In an outdoor 200 A electricity meter socket, the supply neutral from above and the load neutral from below meet in one terminal, which also bonds them to the steel box and feeds a small jumper wire with an M4 ring. It sits in an upright steel trough, 38 mm wide with walls 18 mm high, over a tapped M6 hole that is the datum; the trough is 90 mm long, centred there, and live parts nearby allow 55 mm of height from its floor. The cables are stiff, 4.7 to 17.3 mm bare, and laid in from the front; 15 mm above and below the datum, each is held by a sliding cap 30 mm long and 17.4 wide, with 23.4 x 4 mm tongues and an M14 screw on a 17 x 4 mm plate, at 28 N m or about 10 kN, and no loosened cap may drop out of any of the 20,000 built yearly.

Two cables in line need only one channel, so a single 6061-T6 extrusion, sawn 67 mm long and tinned, holds both caps in the same grooves.

It is 37 mm wide, 0.5 mm a side less than the trough, whose walls therefore stop it turning: 28 / 0.067 = 420 N at each end. One M6 screw is enough to hold it down.

That screw sits under the cables, so the floor is 12.5 mm thick. A milled seat 5 mm deep puts the 4.6 mm pan head 0.4 mm below the channel's floor. About 350 mm² is left there, or 200 / 350 = 0.6 A/mm². Under a thin cable the 23.7 mm of floor beside the seat sees 5000 x 9.2 / (23.7 x 11.9² / 6) = 82 MPa.

A 2 mm spring pin goes in at the lower end of one groove. The lower cap rests on it and the upper cap on the lower one. The jumper's M4 thread is in the front of the left wall, within reach of a screwdriver.

The model, in CadQuery:

```python
"""Neutral lug.

The origin is on the channel's floor, straight in front of the M6 hole and 12.5 mm from the trough's floor; x is to the right, y up, z to the front.
"""

import cadquery as cq

LUG_L = 30
CHANNEL = 18
LUG_WALL = 9.5
TROUGH, SERRATION, SERRATION_PITCH = 3.5, 0.6, 2
SLIDER_Z, SLIDER_T, TONGUE_W, TONGUE_T, SLIDE_PLAY = 22.5, 14, 3, 4, 0.3
LUG_TOP = SLIDER_Z + SLIDER_T
PIN_D = 2
PIN_L = 10
CAP_STOP = 3.5
PIN_X, PIN_IN, PIN_Z = CHANNEL / 2 + PIN_L, CAP_STOP - PIN_D / 2, SLIDER_Z + TONGUE_T / 2
NEUTRAL_L, NEUTRAL_FLOOR, BOND_SEAT, BOND_BORE, JUMPER_X, JUMPER_TAP = 2 * (LUG_L + CAP_STOP), 12.5, 7.5, 12.5, -14.5, 7
NEUTRAL_PIN = (PIN_X, PIN_IN - NEUTRAL_L / 2, PIN_Z)
CLEAR = {4: 4.5, 5: 5.5, 6: 6.6}


def channel(floor, corner, length):
    """A sawn length of a lay-in terminal, about the middle of its channel's floor."""
    block = (
        cq.Workplane("XY", origin=(0, 0, -floor))
        .box(CHANNEL + 2 * LUG_WALL, length, floor + LUG_TOP, centered=(True, True, False))
        .edges("|Y and <Z")
        .fillet(corner)
    )
    way = (
        cq.Workplane("XZ")
        .polyline([
            (-CHANNEL / 2, LUG_TOP),
            (-CHANNEL / 2, TROUGH),
            (-CHANNEL / 2 + TROUGH, 0),
            (CHANNEL / 2 - TROUGH, 0),
            (CHANNEL / 2, TROUGH),
            (CHANNEL / 2, LUG_TOP),
        ])
        .close()
        .extrude(length / 2, both=True)
    )
    serrations = (
        cq.Workplane("XZ")
        .rarray(SERRATION_PITCH, 1, 5, 1)
        .polygon(4, 2 * SERRATION)
        .extrude(length / 2, both=True)
    )
    slide = cq.Workplane("XY", origin=(0, 0, SLIDER_Z - SLIDE_PLAY)).box(
        CHANNEL + 2 * TONGUE_W, length, TONGUE_T + SLIDE_PLAY, centered=(True, True, False)
    )
    return (
        block.cut(way)
        .cut(serrations)
        .cut(slide)
        .edges("|Y")
        .filter(lambda e: e.Center().z > 2)
        .fillet(0.4)
    )


bolt_hole = (
    cq.Workplane("XY", origin=(0, 0, -NEUTRAL_FLOOR))
    .circle(CLEAR[6] / 2)
    .extrude(NEUTRAL_FLOOR)
)
bond_bore = (
    cq.Workplane("XY", origin=(0, 0, BOND_SEAT - NEUTRAL_FLOOR))
    .circle(BOND_BORE / 2)
    .extrude(CHANNEL)
)
jumper_hole = (
    cq.Workplane("XY", origin=(JUMPER_X, 0, LUG_TOP))
    .circle(4 / 2)
    .extrude(-JUMPER_TAP)
)
pin_hole = cq.Workplane("YZ", origin=NEUTRAL_PIN).circle(PIN_D / 2).extrude(-PIN_L)

lug = (
    channel(NEUTRAL_FLOOR, 2, NEUTRAL_L)
    .cut(bolt_hole)
    .cut(bond_bore)
    .cut(jumper_hole)
    .cut(pin_hole)
)

result = lug
```
